Heat and stirring speed of a laboratory hotplate are each set by turning a knob, and started or stopped by pressing it. Heights are from the panel's face, along the shaft.

- The encoder's shaft ends at 12.5 mm. Its last 7 mm are knurled: 18 teeth, 5.5 mm across at the roots and 6 mm at the tips.
- It is fitted from the front, without tools.
- One click takes 10 N mm; a press takes 5 N over 0.5 mm.
- Around the shaft, a nut 10 mm across flats reaches 1.75 mm and a threaded bush 2.5 mm. The knob must cover both and never touch them.
- The second shaft is 46 mm away, and the panel's printed field ends 14.8 mm from the shaft.
- Turned between finger and thumb, and wiped with detergent or 70% ethanol.
- Two per unit, 40,000 a year.

Push-on fitting decides the inside of this knob. The hub's bore is 5.7 mm and the shaft's teeth measure 6 mm, so a closed hub would have to stretch by 0.3 / 5.7 = 5%, more than ABS springs back from. Two crossed slits, 1 mm wide, divide the hub into four fingers that bend outward and grip the teeth.

The bore ends where the shaft does, so a press goes straight from the dome into the shaft. At rest the rim stands 1.5 mm off the panel, and 1 mm remains when the knob is pressed. Inside, the hollow is 21.5 mm wide at the rim and clears nut and bush.

Outside it is 25.5 mm across, which leaves about 20 mm between the two knobs for fingers. A click then needs only 10 / 12.75 = 0.8 N at the rim, and 30 grooves give the fingers a hold. The 2 mm shell is injection moulded, with its side tapering to 24 mm for release.

CAD program (CadQuery, mm):

```python
"""Knob; z = 0 is its rim, which stands 1.5 mm off the panel's face at rest."""

import math
import cadquery as cq

WALL = 2.5
KNOB_D, KNOB_TOP_D, KNOB_SIDE, KNOB_DOME, KNOB_WALL, KNOB_GAP, KNOB_GROOVES = 25.5, 24, 8.2, 5.5, 2, 1.5, 30
KNOB_BORE, KNOB_HUB_D, KNOB_SLIT = 5.7, 8, 1  # four fingers spring onto the teeth of the 6 mm knurled shaft
ENCODER_SHAFT_L = 15
KNURL_L = 7

r, top, seat = KNOB_D / 2, KNOB_TOP_D / 2, ENCODER_SHAFT_L - WALL - KNOB_GAP


def dome_radius(half_width, rise):
    return (half_width**2 + rise**2) / (2 * rise)


outer_r = dome_radius(top - 0.6, KNOB_DOME)
inner_r = dome_radius(top - KNOB_WALL, KNOB_DOME - KNOB_WALL + 1.5)

knob = (
    cq.Workplane("XZ")
    .moveTo(0, KNOB_SIDE + KNOB_DOME)
    .radiusArc((top - 0.6, KNOB_SIDE), outer_r)
    .lineTo(top, KNOB_SIDE - 0.6)
    .lineTo(r, 0)
    .lineTo(r - KNOB_WALL, 0)
    .lineTo(top - KNOB_WALL, KNOB_SIDE - 1.5)
    .radiusArc((0, KNOB_SIDE + KNOB_DOME - KNOB_WALL), -inner_r)
    .close()
    .revolve(360, (0, 0, 0), (0, 1, 0))
)

lean = math.degrees(math.atan((r - top) / KNOB_SIDE))
groove = cq.Solid.makeCone(0.75, 0.9, KNOB_SIDE + 2).moved(
    cq.Location((0, 0, 0), (0, 1, 0), -lean) * cq.Location((0, 0, -1))
)
grooves = (
    cq.Workplane("XY")
    .polarArray(r + 0.25, 0, 360, KNOB_GROOVES)
    .eachpoint(lambda loc: groove.moved(loc))
)
knob = knob.cut(grooves)

# hub
hub_z = seat - KNURL_L + 0.5
hub = cq.Solid.makeCone(KNOB_HUB_D / 2, KNOB_HUB_D / 2 + 0.2, KNURL_L + 0.8, cq.Vector(0, 0, hub_z))
knob = knob.union(cq.Workplane(obj=hub))

slit = (
    cq.Workplane("XY", origin=(0, 0, hub_z))
    .rect(KNOB_HUB_D + 1, KNOB_SLIT)
    .extrude(KNURL_L - 0.8, taper=1)
)
knob = knob.cut(slit).cut(slit.rotate((0, 0, 0), (0, 0, 1), 90))

bore = cq.Workplane("XY", origin=(0, 0, seat)).circle(KNOB_BORE / 2).extrude(-KNURL_L)
knob = knob.cut(bore)

result = knob
```
